Tools bolt to this rotating flange at the end of a small robot. Heights are from its tool face, which has the holes and recess of ISO 9409-1-31.5-4-M5: four M5 and a 5 mm dowel on a 31.5 mm circle, and a 20 mm recess. The standard gripper uses four M4 screws on 66 mm instead. It hangs in a bearing of 10 mm bore, 12 mm wide, from 7.5 mm up, and is turned by a 6 mm motor shaft with a flat, which reaches down to 14 mm; the gearbox starts at 26 mm. A steel collar round the journal, above the bearing, holds an M3 set screw at 22.5 mm, which goes through the journal's wall onto the flat. The fixed housing begins at 6 mm. From it a 4 mm pin reaches down to 2.5 mm, at 25.75 mm radius, and must stop the flange at 153° either way. An inductive sensor at 36 mm radius, 45° anticlockwise from the pin as seen from above, should change near one end. Torque peaks at 0.8 N m, tilting at about 1 N m. 20 a year.

Tool face and journal must run true to each other, so I turn them as one piece. The journal is the thin spot: 10 mm outside with a 6 mm bore leaves a 2 mm wall. Its section modulus is about 85 mm³, so 1 N m gives 12 MPa. I choose 7075 because the wall also has a set-screw hole through it, and the M5 threads are only 5 mm long and will be used often.

The disc is 80 mm across, to take the gripper's holes on 66 mm. At 5 mm thick it clears the housing by 1 mm. The stop is an arc groove 3 mm deep, which clears the pin's end by 0.5 mm and leaves 2 mm of floor. It lies between the two hole circles. A 12 mm notch in the rim gives the sensor its edge. A 14 mm step keeps the disc off the bearing's outer ring.

The part in CadQuery (millimetres):

```python
"""Tool flange. z points up, and the tool face is at z = -36."""

import math
import cadquery as cq

HAND = 85
LEAD_IN = 0.5
SHAFT_PLAY = 0.02
PRESS = 0.02


def polar(r, angle):
    return r * math.cos(math.radians(angle)), r * math.sin(math.radians(angle))


def circle_of(d, count, start=0):
    return [polar(d / 2, start + k * 360 / count) for k in range(count)]


BEARING_BORE = 10
JOURNAL_D = BEARING_BORE + 0.007  # k5
MOTOR_SHAFT = 6
PILOT_HEIGHT = 2
OVERRUN = 3
GROOVE_PLAY = 0.6
TOOL_RANGE = 150
FORK_END = -55
MOUNT_BACK = HAND + FORK_END
MOUNT_T = 8.5
SHELF_UNDER, SHELF_TOP, TOOL_SEAT = -30, -26, -28.5
SPACER = 18
TOOL_MOTOR_Z, COLLAR_SCREW_Z = SHELF_TOP + SPACER, -13.5
JOURNAL_END = TOOL_MOTOR_Z - PILOT_HEIGHT - 0.5
TOOL_FLANGE_D = 80
TOOL_FLANGE_TOP = SHELF_UNDER - 1
TOOL_FACE = -36
ISO_CIRCLE, ISO_RECESS = 31.5, 20  # holes and recess of ISO 9409-1-31.5-4-M5
ISO_SCREWS, ISO_DOWEL = circle_of(ISO_CIRCLE, 4), polar(ISO_CIRCLE / 2, 45)
PALM_SCREWS = circle_of(66, 4, 33)  # between the gripper's posts, where a driver reaches them from below
TOOL_STOP_R = MOUNT_BACK - MOUNT_T / 2
TOOL_STOP_D = 4
TOOL_GROOVE_DEPTH = 3
TOOL_NOTCH, TOOL_NOTCH_R, TOOL_NOTCH_WIDTH = 248, 37, 12  # the sensor finds it at one end of the travel

t = TOOL_FLANGE_TOP - TOOL_FACE

# flange with its recess, shoulder, journal and bore; every outer corner has a lead-in
part = (
    cq.Workplane("XY", origin=(0, 0, TOOL_FACE))
    .circle(TOOL_FLANGE_D / 2)
    .extrude(t)
    .faces("<Z")
    .workplane()
    .hole(ISO_RECESS, 2)
    .faces("<Z or >Z")
    .edges()
    .chamfer(LEAD_IN)
    .faces(">Z")
    .workplane()
    .circle(14 / 2)
    .extrude(TOOL_SEAT - TOOL_FLANGE_TOP)
    .faces(">Z")
    .edges()
    .chamfer(LEAD_IN)
    .faces(">Z")
    .workplane()
    .circle(JOURNAL_D / 2)
    .extrude(JOURNAL_END - TOOL_SEAT)
    .faces(">Z")
    .edges()
    .chamfer(LEAD_IN)
    .faces(">Z")
    .workplane()
    .hole(MOTOR_SHAFT + SHAFT_PLAY)
    .edges("%CIRCLE")
    .edges(cq.selectors.RadiusNthSelector(0))
    .chamfer(LEAD_IN)
)

# its ends stop the flange
groove_end = TOOL_RANGE + OVERRUN
groove_width = TOOL_STOP_D + GROOVE_PLAY
r_in, r_out = TOOL_STOP_R - groove_width / 2, TOOL_STOP_R + groove_width / 2
groove = (
    cq.Workplane("XY", origin=(0, 0, TOOL_FLANGE_TOP))
    .moveTo(*polar(r_out, -groove_end))
    .threePointArc((r_out, 0), polar(r_out, groove_end))
    .tangentArcPoint(polar(r_in, groove_end), relative=False)
    .threePointArc((r_in, 0), polar(r_in, -groove_end))
    .tangentArcPoint(polar(r_out, -groove_end), relative=False)
    .close()
    .extrude(-TOOL_GROOVE_DEPTH)
)

face = cq.Workplane("XY", origin=(0, 0, TOOL_FACE))
notch = face.pushPoints([polar(TOOL_NOTCH_R, TOOL_NOTCH)]).circle(TOOL_NOTCH_WIDTH / 2).extrude(t)
iso_holes = face.pushPoints(ISO_SCREWS).circle(5 / 2).extrude(t)
palm_holes = face.pushPoints(PALM_SCREWS).circle(4 / 2).extrude(t)
dowel_hole = face.pushPoints([ISO_DOWEL]).circle((5 - PRESS) / 2).extrude(t)
collar_hole = (
    cq.Workplane("YZ", origin=(-BEARING_BORE / 2, 0, COLLAR_SCREW_Z))
    .circle(3.1 / 2)
    .extrude(BEARING_BORE / 2)
)

result = (
    part.cut(groove)
    .cut(notch)
    .cut(iso_holes)
    .cut(palm_holes)
    .cut(dowel_hole)
    .cut(collar_hole)
)
```
